- Seals the one bare spot on a coated steel weldment that lives in a dishwasher: the tip of the pin it hung from during coating.
- The pin is 2 mm wire with a chamfered end. Its last 4.5 mm are bare; above that it has a coat of 0.3 mm (0.25 to 0.4 mm).
- From tip to the coated wire that carries the pin: 7.9 mm at the tightest place.
- A plastic bearing stands 3.4 mm from the pin's axis on one side.
- Pushed on by hand or by a simple press, once; it must stay on.
- Alkaline water at 75 °C.
- Seven per rack, 1.4 million a year.

A blind sleeve of TPE stretches over the pin and needs no glue. It is moulded over a stepped core pin, and its bore has no undercut, so it strips off easily.

The bore has two steps because the pin has. For the first 3.5 mm it is 1.9 mm wide and grips the bare wire with 0.1 mm of squeeze. Then it opens to 2.5 mm and laps the coat by 2.8 mm, so water has to pass two fits. On a 0.3 mm coat the upper one squeezes by 0.1 mm too. On the thinnest coat it only just touches, and there the inner fit has to seal alone. The mouth flares to 3 mm to find the coated pin.

Outside it is 4.2 mm wide, which leaves 1.3 mm to the bearing. It is 8.5 mm long with a 1.2 mm closed end, so it covers 7.3 mm of pin and stops short of the carrying wire.

CAD program (FreeCAD, mm):

```python
"""Pin cap. Tight on the pin's bare tip; its wider mouth laps the coat.

The pin's tip is the origin. The cap is drawn closed end up; on a pin that hangs down it sits the other way up.
"""

from math import radians, tan
import FreeCAD as App
import Part
from FreeCAD import Vector

PIN = 2.0
COAT = 0.3  # fused polyamide, 0.25 to 0.4 thick; the wide bore presses on it
DRAFT = 0.7
PIN_CAP_D, PIN_CAP_L, PIN_CAP_TOP, PIN_BARE = 4.2, 8.5, 1.2, 4.5  # seals the pin's bare tip
GRIP = 0.1  # the tight bore is this much under the bare wire


def cap(d, length, top, bore):
    """A blind sleeve for a wire's end, which is the origin."""
    outline = bore + [(d / 2, top - length), (d / 2 - length * tan(radians(DRAFT)), top), (0, top)]
    points = [Vector(x, 0, z) for x, z in outline]
    profile = Part.Face(Part.makePolygon(points + points[:1]))
    sleeve = profile.revolve(Vector(0, 0, 0), Vector(0, 0, 1), 360)
    end = max(sleeve.Faces, key=lambda face: face.CenterOfMass.z)
    return sleeve.makeFillet(d / 10, end.Edges)


tight, wide, mouth = (PIN - GRIP) / 2, (PIN - GRIP) / 2 + COAT, PIN_CAP_TOP - PIN_CAP_L

result = cap(PIN_CAP_D, PIN_CAP_L, PIN_CAP_TOP, [(0, 0), (tight, 0), (tight, 1 - PIN_BARE), (wide, -PIN_BARE), (wide, mouth + 0.8), (wide + 0.25, mouth)])
Part.show(result)
```
